Design the ring that pushes an ER32 collet into its socket and pulls it out again. It runs on an M40 × 1.5 nose with 16 mm of thread and a 1 mm chamfer. Measured forward from the nose face with the collet just seated, a groove of 29.2 mm root diameter runs from 3.6 to 7.2 mm, then a 33 mm head with a 0.2 mm land and a front cone at 30° to the axis ends at 12.7 mm; the head can be squeezed 0.3 mm by hand, and the ring must advance 4.4 mm to close the collet fully. A hook spanner for 50 mm rings, with six slots 6.5 mm wide and 2.5 mm deep, applies up to 136 Nm, giving 25 kN of thrust. Expect 10,000 rpm, coolant and chips, keep unbalance below 3 g mm, and plan for 5,000 a year.

The thread pushes through a 30° seat and pulls through a lip. I turn the ring from 42CrMo4, with thread and seat in one chucking so they run true, then harden it for the slot flanks and grind the seat.

A concentric lip with enough hold would not let the head in. Mine is a 32.75 mm bore, 1.1 mm off centre: the head tilts in, springs through by 0.25 mm, and is held by 1.2 mm on the high side. A 35 mm recess gives it room to tilt.

The nose enters 11.5 mm at first grip and the lip starts at 16.7 mm. That gives 5.2 mm of travel for the 4.4 mm needed. A 3 mm undercut ends the thread before the lip.

The lip's high side adds 11 g mm, so four 2 mm holes, 5 mm deep in the rear face, take off nearly all of it. They stop short of the slots, which start about 7 mm from that face.

The model, in FreeCAD:

```python
"""Nut. Its origin lies on the rear face and z runs forward; with the collet just seated, the nose face is at z = ENGAGED."""

import FreeCAD as App
import Part
from FreeCAD import Vector
from math import cos, radians, sin, tan

THREAD_D = 40
COLLET_D = 33
HEAD_ANGLE = 30
HEAD_Z = 7.2
HEAD_LAND = 0.2
NUT_D, NUT_LENGTH, NUT_CHAMFER = 50, 22.5, 1
BEVEL_LENGTH, BEVEL_ANGLE, BEVEL_RADIUS = 3.5, 30, 1.5  # front face
MOUTH_D = 41.5  # chamfer that starts the thread
SLOTS, SLOT_WIDTH, SLOT_DEPTH, SLOT_Z = 6, 6.5, 2.5, 7.5  # for a hook spanner
SLOT_CHAMFER, SLOT_RADIUS = 0.4, 0.75
UNDERCUT_D, UNDERCUT_WIDTH, UNDERCUT_RAMP, UNDERCUT_RADIUS = 40.5, 3, 0.25, 1.2  # ends the thread
LIP_D, LIP_OFFSET, LIP_WIDTH, LIP_PLAY = 32.75, 1.1, 1.5, 0.5  # off-centre extractor; the collet's head springs through it
LIP_CHAMFER = 0.4  # leads the head in
BALANCE_HOLES, BALANCE_D, BALANCE_DEPTH = 4, 2, 5  # take off the 11 g mm of the lip's high side
BALANCE_CIRCLE, BALANCE_STEP = 45, 15  # in the rear face
RECESS_D, RECESS_WIDTH, RECESS_RADIUS = 35, 1.5, 0.6  # lets the collet's head tilt in
OPENING_D = 29.2
ENGAGED = 11.5
HEAD_SLOPE = tan(radians(HEAD_ANGLE))
RECESS_Z = ENGAGED + HEAD_Z - LIP_PLAY
LIP_Z, SEAT_Z = RECESS_Z - LIP_WIDTH, RECESS_Z + RECESS_WIDTH
THREAD_START_Z, UNDERCUT_Z = (MOUTH_D - THREAD_D) / 2, LIP_Z - UNDERCUT_WIDTH
NUT_FACE_D = NUT_D - 2 * BEVEL_LENGTH / tan(radians(BEVEL_ANGLE))
OPENING_Z = ENGAGED + HEAD_Z + HEAD_LAND + (COLLET_D - OPENING_D) / 2 / HEAD_SLOPE
SLOT_END_Z = SLOT_Z + SLOT_WIDTH / 2
BALANCE_SPAN = (BALANCE_HOLES - 1) * BALANCE_STEP


def head_r(z):
    """Collet head and nut seat, at z ahead of the nose face."""
    return COLLET_D / 2 - HEAD_SLOPE * (z - HEAD_Z - HEAD_LAND)


def rounded_face(points, index, radius):
    """Polygon face with the corner at index rounded."""
    corner = points[index]
    before = (points[index - 1] - corner).normalize()
    after = (points[(index + 1) % len(points)] - corner).normalize()
    half_angle = before.getAngle(after) / 2
    inward = (before + after).normalize()
    setback = radius / tan(half_angle)
    start, end = corner + before * setback, corner + after * setback
    middle = corner + inward * (radius / sin(half_angle) - radius)
    # the open polygon runs from the arc's end round to its start
    path = [end] + points[index + 1:] + points[:index] + [start]
    edges = [Part.LineSegment(a, b).toShape() for a, b in zip(path, path[1:])]
    edges.append(Part.Arc(start, middle, end).toShape())
    return Part.Face(Part.Wire(edges))


def turned(points, index, radius):
    """Solid of revolution about Z, from (r, z) points with one rounded corner."""
    face = rounded_face([Vector(r, 0, z) for r, z in points], index, radius)
    return face.revolve(Vector(0, 0, 0), Vector(0, 0, 1), 360)


# one round-ended, chamfered spanner slot
half = rounded_face([Vector(NUT_D / 2 + x, y, SLOT_END_Z) for x, y in (
    (-SLOT_DEPTH, 0), (SLOT_CHAMFER, 0), (SLOT_CHAMFER, SLOT_WIDTH / 2 + 2 * SLOT_CHAMFER),
    (-SLOT_CHAMFER, SLOT_WIDTH / 2), (-SLOT_DEPTH, SLOT_WIDTH / 2))], 4, SLOT_RADIUS)
slot_end = half.revolve(Vector(0, 0, SLOT_END_Z), Vector(-1, 0, 0), 180)
slot_side = half.extrude(Vector(0, 0, NUT_LENGTH))
slot = slot_end.multiFuse([slot_side, slot_side.mirror(Vector(0, 0, 0), Vector(0, 1, 0))]).removeSplitter()

nut = turned([(0, 0), (NUT_D / 2 - NUT_CHAMFER, 0), (NUT_D / 2, NUT_CHAMFER),
              (NUT_D / 2, NUT_LENGTH - BEVEL_LENGTH), (NUT_FACE_D / 2, NUT_LENGTH),
              (0, NUT_LENGTH)], 3, BEVEL_RADIUS)

# mouth, M40 x 1.5 and undercut
bore = turned([(0, 0), (MOUTH_D / 2, 0), (THREAD_D / 2, THREAD_START_Z),
               (THREAD_D / 2, UNDERCUT_Z), (UNDERCUT_D / 2, UNDERCUT_Z + UNDERCUT_RAMP), (UNDERCUT_D / 2, LIP_Z),
               (0, LIP_Z)], 5, UNDERCUT_RADIUS)
nut = nut.cut(bore)

# recess, ER32 seat and front opening
seat = turned([(0, RECESS_Z), (RECESS_D / 2, RECESS_Z), (RECESS_D / 2, SEAT_Z), (head_r(SEAT_Z - ENGAGED), SEAT_Z),
               (OPENING_D / 2, OPENING_Z), (OPENING_D / 2, NUT_LENGTH), (0, NUT_LENGTH)], 2, RECESS_RADIUS)
nut = nut.cut(seat)

# extractor lip, high toward +y
lip = Part.makeCone(LIP_D / 2 + LIP_CHAMFER, LIP_D / 2, LIP_CHAMFER, Vector(0, -LIP_OFFSET, LIP_Z))
lip = lip.fuse(Part.makeCylinder(LIP_D / 2, LIP_WIDTH - LIP_CHAMFER, Vector(0, -LIP_OFFSET, LIP_Z + LIP_CHAMFER)))
nut = nut.cut(lip)

for i in range(BALANCE_HOLES):
    angle = radians(90 - BALANCE_SPAN / 2 + i * BALANCE_STEP)
    position = Vector(BALANCE_CIRCLE / 2 * cos(angle), BALANCE_CIRCLE / 2 * sin(angle), 0)
    nut = nut.cut(Part.makeCylinder(BALANCE_D / 2, BALANCE_DEPTH, position))

for i in range(SLOTS):
    nut = nut.cut(slot.rotated(Vector(0, 0, 0), Vector(0, 0, 1), i * 360 / SLOTS))

result = nut.removeSplitter()
Part.show(result)
```
